Final gear and shaft of a servo: 0.45 N·m at stall, ±95° of travel. Heights are from the wheel's underside; 0° points away from the driving gear.

- Driven by 12 teeth, module 0.55, 20°, shifted +0.25, 8.06 mm over tips, centres 9.3 mm, from 0.6 to 4.8 mm; ratio 21:12. Above that, the driver's wheel comes within 3.22 mm of this axis, up to 8.35 mm.
- Case walls 13 mm apart.
- Bearings: 4 × 7 × 2 from 0 to 2 mm, held by its outer ring; 6 × 10 × 2.5 from 8.7 mm, on its inner ring.
- Turns a 2 mm potentiometer shaft, tip at 6.3 mm, without lost motion. Its flat is 0.5 mm from the axis, starts at 2.4 mm and faces 0° at mid-travel.
- Horn: 25-tooth spline, 5.9 mm across, from 11.9 to 14.9 mm; 2.6 mm thread-forming screw down to 8.0 mm.
- Fixed stops at ±110°, from radius 5.3 mm outward, above 4.8 mm.

One PA6-GF30 moulding joins wheel, shaft and spline, so torque crosses no joint before the horn. The 21-tooth wheel is 12.56 mm over its tips, about as large as the walls allow, and 4.3 mm thick.

The small bearing presses into the wheel, 0.025 mm tight, which is light because teeth surround it. The wheel is cored above it, clear of the inner ring.

The driver's wheel passes 3.22 mm from the axis, so the journal is 6 mm across and can't have a full shoulder for the upper bearing. The shoulder covers only 110° on the far side and never comes round to that wheel. From its middle a lug 30° wide, 6.2 mm in radius, stands out and meets the stops at ±95°.

The potentiometer's hole has two small ribs on its flat that crush by 0.04 mm and remove the play. The screw's pilot is about 2.2 mm. Gates sit in wells in the spline's end, under the horn.

CAD program (FreeCAD, mm):

```python
"""Output gear. Heights count from the servo's floor, so the wheel's underside is at z = 17.1; 0° is +x. The third gear is the one that drives it."""

import FreeCAD as App
import Part
from FreeCAD import Vector
from math import acos, cos, degrees, hypot, pi, radians, sin, sqrt, tan

LEAD_IN = 0.3
MESH_4 = (0.55, 12, 21, 9.3, 0.25, 8.06, 12.56)  # third gear to output gear
PRESSURE_ANGLE, ROOT_CLEAR = 20, 0.25  # degrees, modules
BACKLASH = 0.025
END_FLOAT = 0.2  # room over every gear and pin, so that the case screws can't clamp them
GATE_WELL_D, GATE_WELL_H, GATE_ANGLES = 1.2, 0.3, (0, 120, 240)  # wells that sink the stubs of the pin gates
SPLINE_GATE_R = 1.8
CEILING = 25.8
OUTPUT_WHEEL_Z, OUTPUT_FACE = 17.1, 4.3
GEAR_TOP = CEILING - END_FLOAT
WHEEL_CORE = 1.1  # hollow in the output wheel, above its bearing
UPPER_BEARING, UPPER_BEARING_Z = (6, 10, 2.5), CEILING
LOWER_BEARING, LOWER_BEARING_Z = (4, 7, 2), OUTPUT_WHEEL_Z
LOWER_PRESS = 0.025
RING_T = 0.5
SPLINE_TEETH, SPLINE_D, SPLINE_ROOT = 25, 5.9, 5.35  # Futaba 25T servo spline
SPLINE_Z, SPLINE_TOP = 29, 32
LUG_R, LUG_TOP = 6.2, 25.2  # stop lug
LUG_ANGLE = 15
INNER_RING_ANGLE = 55
HORN_ANGLE = -48
HORN_TOP = 33.1
HORN_SCREW = (2.6, 0.9, 8, 5.3, 2.2)
PILOT = 0.85  # pilot holes in filled nylon, times the screw's diameter
POT_SHAFT_D = 2
POT_FIT = 0.02
POT_FLAT = 0.5
POT_SHAFT_TOP = 23.4
CRUSH, CRUSH_R, CRUSH_PITCH = 0.04, 0.15, 1.1  # two ribs that the flat crushes, so that the potentiometer has no lost motion
UP = Vector(0, 0, 1)


def polar(r, angle):
    return r * cos(radians(angle)), r * sin(radians(angle))


def turned(points, x=0.0, y=0.0):
    """The solid of a half section of (radius, z) points, about the upright through x, y."""
    corners = [Vector(r, 0, z) for r, z in points]
    section = Part.Face(Part.makePolygon(corners + corners[:1]))
    return section.revolve(Vector(0, 0, 0), UP, 360).translated(Vector(x, y, 0))


def blind_hole(d, mouth, end, lead=LEAD_IN):
    """A hole from the height mouth to the height end, with a lead-in."""
    way = 1 if end > mouth else -1
    return turned([(0, mouth), (d / 2 + lead, mouth), (d / 2, mouth + way * lead), (d / 2, end), (0, end)])


def sector(z, r0, r1, start, end):
    def point(r, angle):
        return Vector(*polar(r, angle), z)

    middle = (start + end) / 2
    return Part.Face(Part.Wire([
        Part.Arc(point(r0, start), point(r0, middle), point(r0, end)).toShape(),
        Part.LineSegment(point(r0, end), point(r1, end)).toShape(),
        Part.Arc(point(r1, end), point(r1, middle), point(r1, start)).toShape(),
        Part.LineSegment(point(r1, start), point(r0, start)).toShape(),
    ]))


def involute(angle):
    return tan(angle) - angle


def root_round(base_r, root_r, gap):
    """The radius at which a full round on the root circle meets the flanks. gap: half the space's angle at the base circle."""
    centre_r = root_r / (1 - sin(gap))
    if gap > 0 and centre_r * cos(gap) < base_r:  # inside the base circle the flanks are radial
        return centre_r * cos(gap)
    for _ in range(20):
        centre_r = root_r + base_r * (gap + involute(acos(base_r / centre_r)))
    return hypot(base_r, sqrt(centre_r**2 - base_r**2) - (centre_r - root_r))


def spline(points):
    curve = Part.BSplineCurve()
    curve.interpolate(points)
    return curve.toShape()


def teeth(z, module, count, shift, tip_r, root_r):
    """Involute teeth, one of them on +x, each thinned by half the backlash; the roots are full rounds, tangent to the flanks."""
    alpha = radians(PRESSURE_ANGLE)
    base_r = module * count / 2 * cos(alpha)
    at_base = (pi / 2 + 2 * shift * tan(alpha) - BACKLASH / 2 / module) / count + involute(alpha)
    foot_r = root_round(base_r, root_r, pi / count - at_base)
    radii = [foot_r + (tip_r - foot_r) * (k / 7) ** 1.5 for k in range(8)]
    flank = [(r, degrees(at_base - involute(acos(min(base_r / r, 1))))) for r in radii]
    step = 360 / count
    rising = [Vector(*polar(r, -half), z) for r, half in flank]
    falling = [Vector(*polar(r, half), z) for r, half in reversed(flank)]
    tooth = [
        spline(rising),
        Part.Arc(rising[-1], Vector(tip_r, 0, z), falling[0]).toShape(),
        spline(falling),
        Part.Arc(falling[-1], Vector(*polar(root_r, step / 2), z), Vector(*polar(foot_r, step - flank[0][1]), z)).toShape(),
    ]
    return Part.Face(Part.Wire([edge.rotated(Vector(0, 0, 0), UP, k * step) for k in range(count) for edge in tooth]))


def wheel_shift(mesh):
    """The wheel's profile shift that fills the mesh's centre distance."""
    module, pinion, wheel, centres, pinion_shift = mesh[:5]
    alpha = radians(PRESSURE_ANGLE)
    working = acos(module * (pinion + wheel) / 2 * cos(alpha) / centres)
    return (involute(working) - involute(alpha)) * (pinion + wheel) / (2 * tan(alpha)) - pinion_shift


def wheel_teeth(z, mesh):
    module, _, count, centres, _, pinion_d, wheel_d = mesh
    return teeth(z, module, count, wheel_shift(mesh), wheel_d / 2, centres - pinion_d / 2 - ROOT_CLEAR * module)


def serrations(z, turn=0.0):
    step = 360 / SPLINE_TEETH
    corners = [(SPLINE_ROOT, -0.42), (SPLINE_D, -0.08), (SPLINE_D, 0.08), (SPLINE_ROOT, 0.42)]
    points = [Vector(*polar(d / 2, turn + (k + part) * step), z) for k in range(SPLINE_TEETH) for d, part in corners]
    return Part.Face(Part.makePolygon(points + points[:1]))


def flatted_hole(z, height):
    """The hole for the potentiometer's shaft end, with the crush ribs on its flat."""
    hole = Part.makeCylinder(POT_SHAFT_D / 2 + POT_FIT, height, Vector(0, 0, z))
    hole = hole.cut(Part.makeBox(POT_SHAFT_D, 2 * POT_SHAFT_D, height, Vector(POT_FLAT + POT_FIT, -POT_SHAFT_D, z)))
    for y in (-CRUSH_PITCH / 2, CRUSH_PITCH / 2):
        hole = hole.cut(Part.makeCylinder(CRUSH_R, height, Vector(POT_FLAT - CRUSH + CRUSH_R, y, z)))
    return hole


def gate_wells(r, face, way):
    """Three wells on a circle, sunk into the face at that height; way is 1 into an underside, -1 into a top."""
    floor = face + way * GATE_WELL_H
    return [turned([(0, face), (GATE_WELL_D / 2, face), (GATE_WELL_D / 2 - 0.05, floor), (0, floor)], *polar(r, angle)) for angle in GATE_ANGLES]


wheel_top, bearing_top = OUTPUT_WHEEL_Z + OUTPUT_FACE, LOWER_BEARING_Z + LOWER_BEARING[2]
journal_r = UPPER_BEARING[0] / 2
gear = wheel_teeth(OUTPUT_WHEEL_Z, MESH_4).extrude(UP * OUTPUT_FACE)

# Journal for the upper bearing, and the spline
gear = gear.fuse(turned([(0, wheel_top), (journal_r + 0.05, wheel_top), (journal_r, UPPER_BEARING_Z), (journal_r, SPLINE_Z - 0.5), (SPLINE_D / 2 + 0.01, SPLINE_Z), (0, SPLINE_Z)]))
gear = gear.fuse(serrations(SPLINE_Z, turn=HORN_ANGLE).extrude(UP * (SPLINE_TOP - SPLINE_Z)))
gear = gear.cut(turned([(SPLINE_ROOT / 2 - 0.05, SPLINE_TOP), (journal_r, SPLINE_TOP - 0.37), (journal_r, SPLINE_TOP)]))

# Stop lug, and the shoulder for the upper bearing's inner ring; neither comes round to the third gear
lug = sector(wheel_top, journal_r - 0.5, LUG_R, -LUG_ANGLE, LUG_ANGLE).extrude(UP * (LUG_TOP - wheel_top))
shoulder = sector(wheel_top, journal_r - 0.5, journal_r + RING_T - 0.05, -INNER_RING_ANGLE, INNER_RING_ANGLE).extrude(UP * (GEAR_TOP - wheel_top))
gear = gear.fuse(lug).fuse(shoulder).removeSplitter()

# Bearing seat; the wheel is cored above it, clear of the inner ring
gear = gear.cut(blind_hole(LOWER_BEARING[1] - LOWER_PRESS, LOWER_BEARING_Z, bearing_top))
relief_r, relief_top = LOWER_BEARING[1] / 2 - RING_T, bearing_top + WHEEL_CORE
gear = gear.cut(turned([(0, bearing_top), (relief_r, bearing_top), (relief_r - 0.1, relief_top), (0, relief_top)]))

# Flatted hole for the potentiometer, and the horn screw's pilot
gear = gear.cut(flatted_hole(relief_top, POT_SHAFT_TOP + 1.5 * END_FLOAT - relief_top))
gear = gear.cut(Part.makeCone(POT_SHAFT_D / 2 + LEAD_IN, 0, POT_SHAFT_D / 2 + LEAD_IN, Vector(0, 0, relief_top)))
pilot_r, floor = PILOT * HORN_SCREW[0] / 2, HORN_TOP - HORN_SCREW[2] - 0.6
gear = gear.cut(turned([(0, SPLINE_TOP), (HORN_SCREW[0] / 2 + 0.05, SPLINE_TOP), (pilot_r + 0.03, SPLINE_TOP - 0.5), (pilot_r - 0.05, floor), (0, floor)]))
for well in gate_wells(SPLINE_GATE_R, SPLINE_TOP, -1):
    gear = gear.cut(well)

result = gear.removeSplitter()
Part.show(result)
```
